Two arms swing a crossbar that folds phones; one is driven, the other follows. Use one design for both.

Datum: the swing axis, on the face turned away from the bar.
- Shaft side: a bought taper bush for the 16 mm shaft, rated 100 N m, 32 mm outside and 18 mm long, with a 35 mm flange, enters from the bar's side.
- Crossbar: 18 mm square, parallel to the axis. Its centre must be set by hand anywhere from 139 to 187 mm and locked. The setting must be readable to 5 mm.
- The bar ends 6.5 mm from the datum. It has M5 threads in its upper and lower faces, 7.5 mm from its end.
- Stops meet the arm's long edges 26 mm from its centreline, at 190 and 198 mm radius, 12 mm from the datum. The one at 190 is a bumper 12 mm wide.
- A sensor vane, 2 mm sheet, goes on the outer face around the shaft.
- Room: 210 mm radius; 30 mm along the axis.
- Torque: 25 N m, 50 at peak. Keep it light, since it reverses at every fold.
- 40 a year.

Low inertia and a sliding bar shape this part. It is milled from aluminium 6061-T6, 244 x 52 x 25 mm, with hub seat, channel and scale cut in one set-up so that both arms agree.

The bar's end lies in an open channel 18.1 mm wide and 19 deep, with a 6 mm floor. Slots 5.5 mm wide run through both prongs, with their end centres at 108 and 187 mm, and the M5 lock screws pass through them from either edge. Their heads and washers stand 6 mm proud: with the bar set beyond 180 mm, a head would meet a stop at 190 before the arm's edge does. The bumper's designer is therefore asked to set it 8 mm further out, at 198 mm like the other stop. There it spans 192 to 204 mm, from the outermost washer's edge to the arm's end, and its domed top clears the washer. An M4 thread in the floor at 126.5 mm takes a screw whose head stops the bar at 139. Ticks every 5 mm are engraved beside the channel. The bar's outer edge reads on them, 9 mm beyond its centre, so the long tick at 149 mm means 140. Bare ticks would leave those 9 mm to be guessed, so 140, 160 and 180 are engraved at 149, 169 and 189 mm, 7 mm tall. They stand on both prongs, turned so that the upper row is upright on either arm. The tester's instructions must name the outer edge: read at the inner one, the bar would stand 18 mm too far out.

The 32 mm hub bore leaves 10 mm on each side. At 50 N m the section there has W = 8,600 mm³, so 6 MPa. A pocket 59 x 34 x 17 mm saves about 90 g, but leaves only 6 mm of wall beside the bore, and there the bush's pressure governs. To hold 100 N m on a 16 mm shaft at a friction of 0.12, the bush presses outward with 104 kN in all, or 58 MPa on the bore. Taken as a ring 44 mm outside, the wall then has 187 MPa of hoop tension, and 220 MPa with the pressure counted in, against a yield of 276. It holds with a quarter in hand, so the pocket may come no nearer and the bush's screws must not be tightened beyond its maker's torque.

Four M4 threads around the hub hold the vane; on the following arm they stay empty. It is anodised.

The model, in CadQuery:

```python
"""Arm."""

import cadquery as cq


def both(size):
    return (-size, size)


def grid(xs, ys):
    return [(x, y) for x in xs for y in ys]


PITCH = {3: 0.5, 4: 0.7, 5: 0.8, 6: 1.0, 8: 1.25, 12: 1.75}
CLEARANCE = {3: 3.4, 4: 4.5, 5: 5.5, 6: 6.6, 8: 9}
PILOT_PITCHES = 2.5  # a blind tapped hole is drilled so much deeper
LEAD_IN = 0.5
BAR_RADIUS, BAR_RANGE = 152, (-13, 35)  # the bar's centre as drawn, and its range to either side
ARM_ROOT, ARM_REACH, ARM_W, ARM_T, ARM_CHAMFER = 40, 204, 52, 25, 1
ARM_POCKET, ARM_POCKET_W, ARM_POCKET_DEPTH, ARM_POCKET_R = (22, 81), 34, 17, 3.5
BAR_W, BAR_PLAY = 18, 0.1
CHANNEL_START, CHANNEL_DEPTH, CHANNEL_R = 88, 19, 4.5
LOCK_DEPTH, LOCK_SLOT_START = 11, 108
BAR_STOP_R, CHANNEL_FLOOR = BAR_RADIUS + BAR_RANGE[0] - BAR_W / 2 - 3.5, ARM_T - CHANNEL_DEPTH  # an M4 screw's head stops the bar
SCALE_START, SCALE_STEP, SCALE_TICKS, TICK_LONG, TICK_SHORT, TICK_DEPTH = 99, 5, 21, 5, 2.5, 0.2
TICK_W = 1
TICKS = [(SCALE_START + k * SCALE_STEP, TICK_SHORT if k % 2 else TICK_LONG) for k in range(SCALE_TICKS)]
FIGURES, FIGURE_Y, FIGURE_STEP, STROKE = (140, 160, 180), 20, 5.5, 3  # radii of the bar's centre, each at the tick that its outer edge then meets
# Middles of each digit's strokes, in half strokes; those at x = 0 lie level. The ticks' cutter engraves them, and rounds their corners
STROKES = {"0": grid(both(1), both(1)) + [(0, -2), (0, 2)], "1": [(1, -1), (1, 1)], "4": [(-1, 1), (0, 0), (1, -1), (1, 1)],
           "6": [(-1, -1), (-1, 1), (1, -1), (0, -2), (0, 0), (0, 2)], "8": grid(both(1), both(1)) + [(0, -2), (0, 0), (0, 2)]}
HUB_D = 32
VANE_TAP = 8
VANE_SCREWS = grid([-30], both(17)) + grid([-4], both(21))


def figure_strokes(standing):
    """Middles of the figures' standing or level strokes; the second prong's row is turned about, to be upright on the other arm."""
    return [(radius + BAR_W / 2 + side * ((k - 1) * FIGURE_STEP + x * STROKE / 2), side * (FIGURE_Y + y * STROKE / 2))
            for side in (-1, 1) for radius in FIGURES for k, digit in enumerate(str(radius)) for x, y in STROKES[digit] if (x != 0) == standing]


LOCK_SLOT = BAR_RADIUS + BAR_RANGE[1] - (CLEARANCE[5] - 5) / 2 - LOCK_SLOT_START
LOCK_SLOT_X = LOCK_SLOT_START + LOCK_SLOT / 2
CHANNEL_W = BAR_W + BAR_PLAY

bottom = cq.Workplane("XY")
top = cq.Workplane("XY", origin=(0, 0, ARM_T))

arm = (
    cq.Workplane("XY", origin=(-ARM_ROOT, 0, 0))
    .box(ARM_ROOT + ARM_REACH, ARM_W, ARM_T, centered=(False, True, False))
    .edges("|Z")
    .chamfer(ARM_CHAMFER)
)

pocket = (
    cq.Workplane("XY", origin=(sum(ARM_POCKET) / 2, 0, ARM_T))
    .rect(ARM_POCKET[1] - ARM_POCKET[0], ARM_POCKET_W)
    .extrude(-ARM_POCKET_DEPTH)
    .edges("|Z")
    .fillet(ARM_POCKET_R)
)
channel = (
    cq.Workplane("XY", origin=(ARM_REACH, 0, ARM_T))
    .rect(2 * (ARM_REACH - CHANNEL_START), CHANNEL_W)
    .extrude(-CHANNEL_DEPTH)
    .edges("|Z")
    .fillet(CHANNEL_R)
)
lock_slot = (
    cq.Workplane("XZ", origin=(LOCK_SLOT_X, 0, ARM_T - LOCK_DEPTH))
    .slot2D(LOCK_SLOT + CLEARANCE[5], CLEARANCE[5])
    .extrude(ARM_W / 2, both=True)
)
arm = arm.cut(pocket).cut(channel).cut(lock_slot)

for length in (TICK_LONG, TICK_SHORT):
    ticks = (
        cq.Workplane("XY", origin=(0, 0, ARM_T))
        .pushPoints([(x, 0) for x, tick in TICKS if tick == length])
        .slot2D(CHANNEL_W + 2 * length, TICK_W, 90)
        .extrude(-TICK_DEPTH)
    )
    arm = arm.cut(ticks)

for standing in (False, True):
    dx, dy = (TICK_W, STROKE + TICK_W) if standing else (STROKE + TICK_W, TICK_W)
    strokes = (
        cq.Workplane("XY", origin=(0, 0, ARM_T - TICK_DEPTH))
        .pushPoints(figure_strokes(standing))
        .box(dx, dy, TICK_DEPTH, centered=(True, True, False))
    )
    arm = arm.cut(strokes)

arm = (
    arm.copyWorkplane(top)
    .pushPoints([(0, 0)])
    .cskHole(HUB_D, HUB_D + 2 * LEAD_IN, 90)
    .copyWorkplane(bottom)
    .pushPoints(VANE_SCREWS)
    .circle(4 / 2)
    .cutBlind(VANE_TAP)
    .copyWorkplane(bottom)
    .pushPoints(VANE_SCREWS)
    .circle((4 - PITCH[4]) / 2)
    .cutBlind(VANE_TAP + PILOT_PITCHES * PITCH[4])
    .copyWorkplane(bottom)
    .pushPoints([(BAR_STOP_R, 0)])
    .circle(4 / 2)
    .cutBlind(CHANNEL_FLOOR)
)

result = arm
```
